We need the lid over the battery bay of a rescue drone, 300 a year. It comes off at every battery change and sits out in sun, rain and salt spray.

Take heights from the underside of its rim, radii from its vertical axis. The rim presses on a soft foam ring between radii 178 and 183, 6 mm thick and squeezed to 3.8 mm. Inside that, a fixed upstand of radius 162 reaches 9.2 mm up. Two battery packs reach 16.7 mm up, as far out as radius 140.5.

Three draw latches, 120° apart, pull the lid down by bought keepers that hook at radius 184. Each keeper takes two M3 screws, 14 mm apart, at radius 169 and 8.2 mm up, where its foot lies on a face sloping 37° to the horizontal.

The lid has to be light, stiff enough to press a foam ring from only three points, and proof against sun. I form it from 2 mm ASA sheet, which weathers well, and count on a wall of 1.55 mm after the draw. One simple tool covers 300 a year.

A shallow spherical cap stiffens the thin sheet and sheds water, and it lifts straight off the tool. Its inside rises 63 mm from a foot of radius 177. That leaves at least 7 mm to the packs' outer corners and just under 2 mm to the upstand's top edge. At the foot it turns out into a flat rim that ends at radius 184, so the foam has a level face to seal on and the keepers hook right at the edge.

The twelve 3.2 mm keeper holes are drilled in a jig, square to the curved face.

The lid is not stiff enough for three latches alone. Taking 20 kPa for the squeezed foam, it pushes up with 0.1 N per mm of rim; over the 385 mm between latches, the rim and the lowest 16 mm of the cap (about 380 mm⁴, ASA at 2000 MPa) would bow by 0.1 × 385⁴ / (384 × 2000 × 380) = 7.5 mm, even as a straight beam with fixed ends. The foam is squeezed by only 2.2 mm, so it would go slack midway and let water in. I therefore drill the lid for six latches, 60° apart, and ask the body's designer to add three more of the same latches and keepers, midway between the first three. Half the span cuts the bow to a sixteenth, about 0.5 mm. The curved rim also twists, which adds to the bow, but even three times as much would leave the foam squeezed by 0.7 mm midway. The price is three more latches to open at every battery change.

CAD program (build123d, mm):

```python
"""Dome."""

from build123d import *

RIM = 66
DOME_R, DOME_FOOT, DOME_TOP, DOME_WALL = 184, 177, 133, 1.55
GASKET_SET = 3.8
DOME_Z = RIM + GASKET_SET
DOME_RISE = DOME_TOP - DOME_Z
DOME_SPHERE = (DOME_FOOT**2 + DOME_RISE**2) / (2 * DOME_RISE)
LATCH_AZIMUTHS = range(30, 360, 60)  # with only three latches, the rim would bow and the foam go slack midway
KEEPER_SLOPE, KEEPER_SCREWS = 37, (-2.4, 2.4)


def keeper_screws(azimuths=LATCH_AZIMUTHS):
    """Places on the dome's outer face, with Z pointing out of it."""
    return [Pos(0, 0, DOME_RISE - DOME_SPHERE) * Rot(0, 0, a + aside) * Rot(0, KEEPER_SLOPE, 0) * Pos(0, 0, DOME_SPHERE + DOME_WALL) for a in azimuths for aside in KEEPER_SCREWS]


def drilled(moulding, holes):
    with BuildPart() as p:
        add(moulding)
        add([Solid.make_cylinder(d / 2, 8, Plane(place).offset(-4)) for place, d in holes], mode=Mode.SUBTRACT)
    return p.part


def dome_form(t, brim=DOME_R, base=-5):
    """The solid under the dome's inner face (t = 0) or outer face (t = wall), from its flange."""
    foot = (DOME_FOOT + t * DOME_RISE / DOME_FOOT, t)
    with BuildPart() as p:
        with BuildSketch(Plane.XZ) as s:
            with BuildLine():
                Polyline((0, DOME_RISE + t), (0, base), (brim, base), (brim, t), foot)
                TangentArc((0, DOME_RISE + t), foot, tangent=(1, 0))
            make_face()
            fillet(s.vertices().sort_by_distance(foot)[0], 4 - t)
        revolve()
    return p.part


with BuildPart() as p:
    add(dome_form(DOME_WALL))
    add(dome_form(0, DOME_R + 5, -6), mode=Mode.SUBTRACT)

result = drilled(p.part, [(s, 3.2) for s in keeper_screws()])
```
